A panning sensor head on a small robot stands on this piece, which ties a hobby servo's cross horn to the deck; 3,000 a year, indoors. With the pan axis as centre, four pegs rise at x ±8 and y ±12 mm. Each has a 6 mm collar that carries the piece 2 mm above the deck, then a 4.8 mm cross axle, on which a 4 mm high bush presses down. The horn lies on top and takes M1.2 self-tapping screws from below at y ±10 and x ±6.5. The servo's central M2 screw, with a head 4 mm across and 1.6 mm high, is driven from below too. A collision tips the head with 0.47 N m.

It is a flat plate with nine holes, so it is laser-cut from acrylic, with no tool to pay for. I make it 24 x 32 mm, which leaves 1.5 mm of material outside the peg holes, and 2 mm thick, enough to sink the central screw's head in a 5 mm hole. The peg holes are 5 mm, so the plate drops over the 4.8 mm axles. The horn's screws get 1.5 mm holes, and their heads hang in the gap above the deck.

When the head is struck, the pegs 24 mm apart take 472 / 24 = 19.7 N per pair, and each pair puts 19.7 × 12 = 236 N mm into the plate's middle. There the holes leave 16 mm of width: 236 / 10.7 mm³ = 22 MPa, even without help from the horn. Acrylic stands about 70.

The part in build123d (millimetres):

```python
"""Head base."""

from build123d import *

GRID = 8
BRICK_HOLE = 4.8
BASE_W, BASE_L, BASE_T, BASE_PEGS = 24, 32, 2, (2 * GRID, 3 * GRID)
HORN_SCREWS = [(0, -10), (0, 10), (-6.5, 0), (6.5, 0)]


def base_outline():
    with BuildSketch() as base:
        RectangleRounded(BASE_W, BASE_L, 1)
        with GridLocations(*BASE_PEGS, 2, 2):
            Circle(BRICK_HOLE / 2 + 0.1, mode=Mode.SUBTRACT)
        Circle(2.5, mode=Mode.SUBTRACT)  # room for the horn's screw
        with Locations(*HORN_SCREWS):
            Circle(0.75, mode=Mode.SUBTRACT)  # clears M1.2
    return base.sketch


with BuildPart() as base:
    extrude(base_outline(), BASE_T)

result = base.part
```
